Leads and air tubes climb through the spinning hollow shaft of a robot's base reducer. They need a guard that turns with the arm above and keeps them off the shaft.
- Datum: the reducer's upper face, z = 0, on the axis.
- Hollow shaft: bore 29, z = −0.5 to −55, at up to 3,670 rpm. A pulley under it, bore 28, ends at z = −83.5.
- Below, a fixed grommet begins at z = −90.5.
- Above, the arm's casting has a recess Ø50.2 and 2.5 deep over the reducer's face. The face is still, relative to the arm, outside Ø38.
- Bundle: 21.6 across, twisting ±170°.
- No loose fasteners near the leads; greasy air. 300 needed yearly.

The leads rub inside as they twist, and the shaft spins close outside, so I want a slippery plastic that machines well: acetal, drilled through and turned. A mould would not pay at 300 a year.

The bundle is 21.6 mm, which gives a bore of 23. An outside of 27 leaves a 2 mm wall, and clears the pulley by 0.5 mm a side and the shaft by 1 mm. The tube ends at z = −85.5, 2 mm past the pulley, so no lead can touch a turning edge, and 5 mm short of the grommet.

It needs no screws. A Ø50 flange lies in the recess and is trapped by the reducer's face. It is 2.4 mm thick in a 2.5 mm recess, so the reducer still seats metal to metal. Both mouths of the bore are chamfered 0.5 mm, to spare the leads.

The model, in build123d:

```python
"""J1 sleeve."""

from math import acos, atan2, cos, dist, sin, tau
from typing import NamedTuple
from build123d import *

UP = (0, 0, 1)
FRONT = (1, 0, 0)
LEAD_IN = 0.5  # chamfer of bores and spigots
PITCH = {2.5: 0.45, 3: 0.5, 4: 0.7, 5: 0.8, 6: 1, 8: 1.25, 10: 1}  # M10 has the fine pitch
CLEAR = {2.5: 2.9, 3: 3.4, 4: 4.5, 5: 5.5, 6: 6.6, 8: 9}
KEY = {8: (2, 1.2), 12: (4, 2.5), 14: (5, 3)}  # DIN 6885 by shaft: width, depth in the shaft
J1_SLEEVE, J4_SLEEVE, SLEEVE_RIM = (23, 27, 50, 88), (14.5, 17.5, 46, 64), 2.5  # bore, outside, flange, length


def at_x(x, points):
    return [(x, p[0], p[1]) for p in points]


def at_y(y, points):
    return [(p[0], y, p[1]) for p in points]


def at_z(z, points):
    return [(p[0], p[1], z) for p in points]


def frame(origin, z, x=None):
    return Plane(origin, x_dir=x or (UP if z[0] else FRONT), z_dir=z).location


def arcs(circles, inset=0):
    """Start, middle and end of the arc that the band makes on each circle."""
    cs = [(x, y, r - inset) for x, y, r in circles]
    normals = [atan2(b[1] - a[1], b[0] - a[0]) - acos((a[2] - b[2]) / dist(a[:2], b[:2])) for a, b in zip(cs, cs[1:] + cs[:1])]
    found = []
    for k, (x, y, r) in enumerate(cs):
        first = normals[k - 1]
        sweep = (normals[k] - first) % tau if r > 0 else -((first - normals[k]) % tau)
        found.append([(x + r * cos(first + sweep * t), y + r * sin(first + sweep * t)) for t in (0, 0.5, 1)])
    return found


def band(circles, inset=0, on=at_z, level=0):
    parts = [on(level, arc) for arc in arcs(circles, inset)]
    return Wire([e for a, b in zip(parts, parts[1:] + parts[:1]) for e in (Edge.make_three_point_arc(*a), Edge.make_line(a[2], b[0]))])


def slab(circles, *levels, on=at_y):
    """A solid through the outline at each (level, inset)."""
    return Solid.make_loft([band(circles, inset, on, level) for level, inset in levels], ruled=True)


def half_section(profile):
    return Face(Wire.make_polygon([(r, 0, z) for r, z in profile]))


def tube(bore, d, z0, z1):
    return [(bore / 2, z0), (d / 2, z0), (d / 2, z1), (bore / 2, z1)]


def spun(profile, place=Location()):
    return place * Solid.revolve(half_section(profile), 360, Axis.Z)


def cutter(h):
    r, top = h.d / 2, h.above + 0.2
    if h.kind == "tap":
        core, end = round(h.d - PITCH[h.d] + 0.001, 2) / 2, h.depth + h.beyond * PITCH[h.d]
        side = [(r, top), (r, -h.depth), (core, -h.depth), (core, -end), (0, -end - h.cone * core)]
    elif h.kind == "ream":
        side = [(r, top), (r, -h.depth), (r - 0.1, -h.depth), (r - 0.1, -h.depth - 1), (0, -h.depth - 1 - h.cone * (r - 0.1))]
    elif h.kind == "sink":
        mouth, r = 1.15 * h.d, CLEAR[h.d] / 2
        side = [(mouth, top), (mouth, 0), (r, r - mouth), (r, -h.depth), (0, -h.depth - 0.6 * r)]
    elif h.kind == "groove":
        top, side = 0, [(r, 0), (r, -h.depth), (0, -h.depth)]
    elif h.kind == "fit":
        side = [(r + h.lead, top), (r + h.lead, 0), (r, -h.lead), (r, -h.depth), (0, -h.depth)]
    else:
        side = [(r, top), (r, -h.depth), (0, -h.depth - h.cone * r * (h.kind == "drill"))]
    return spun([(0, top), *side])


def holes(*sets):
    for h in sets:
        with Locations([frame(spot, h.out) for spot in h.spots]):
            add(cutter(h), mode=Mode.SUBTRACT)


def cut(*solids):
    add(list(solids), mode=Mode.SUBTRACT)


class Turned(NamedTuple):
    outer: list
    inner: list = []
    holes: dict = {}
    grooves: list = []  # from z, to z, root diameter, diameter of the shaft or bore
    keys: list = []  # shaft diameter, middle z, length


def eased(line, *which, by=LEAD_IN):
    """Chamfers those corners of a line; its two ends meet the end faces."""
    out = []
    for k, (r, z) in enumerate(line):
        if k not in [w % len(line) for w in which]:
            out.append((r, z))
            continue
        for other in (k - 1, k + 1):
            if 0 <= other < len(line):
                long = dist(line[other], (r, z))
                out.append((r + (line[other][0] - r) * abs(by) / long, z + (line[other][1] - z) * abs(by) / long))
            else:
                out.append((r - by, z))
    return out


def steps(start, *rounds):
    """(diameter, end z), ... as a line."""
    line = []
    for d, end in rounds:
        line, start = line + [(d / 2, start), (d / 2, end)], end
    return line


def bore_line(start, *rounds):
    return eased(steps(start, *rounds), 0, -1, by=-LEAD_IN)


def key_shape(shaft, z, long, high):
    wide, deep = KEY[shaft]
    return slab([(0, z - (long - wide) / 2, wide / 2), (0, z + (long - wide) / 2, wide / 2)], (shaft / 2 - deep, 0), (shaft / 2 - deep + high, 0), on=at_x)


def turn(t):
    """The features of a turned piece."""
    revolve(half_section(t.outer + (t.inner[::-1] or [(0, t.outer[-1][1]), (0, t.outer[0][1])])), Axis.Z)
    for z0, z1, root, d in t.grooves:
        cut(spun(tube(root, d + (1 if d > root else -1), z0, z1)))
    for shaft, z, long in t.keys:
        cut(key_shape(shaft, z, long, 6))
    holes(*t.holes.values())


J1_TUBE, J4_TUBE = (Turned(eased(steps(SLEEVE_RIM - long, (d, 0.1), (rim, SLEEVE_RIM)), 0, by=0.3), bore_line(SLEEVE_RIM - long, (bore, SLEEVE_RIM))) for bore, d, rim, long in (J1_SLEEVE, J4_SLEEVE))
t = J1_TUBE

with BuildPart() as part:
    turn(t)

result = part.part
```
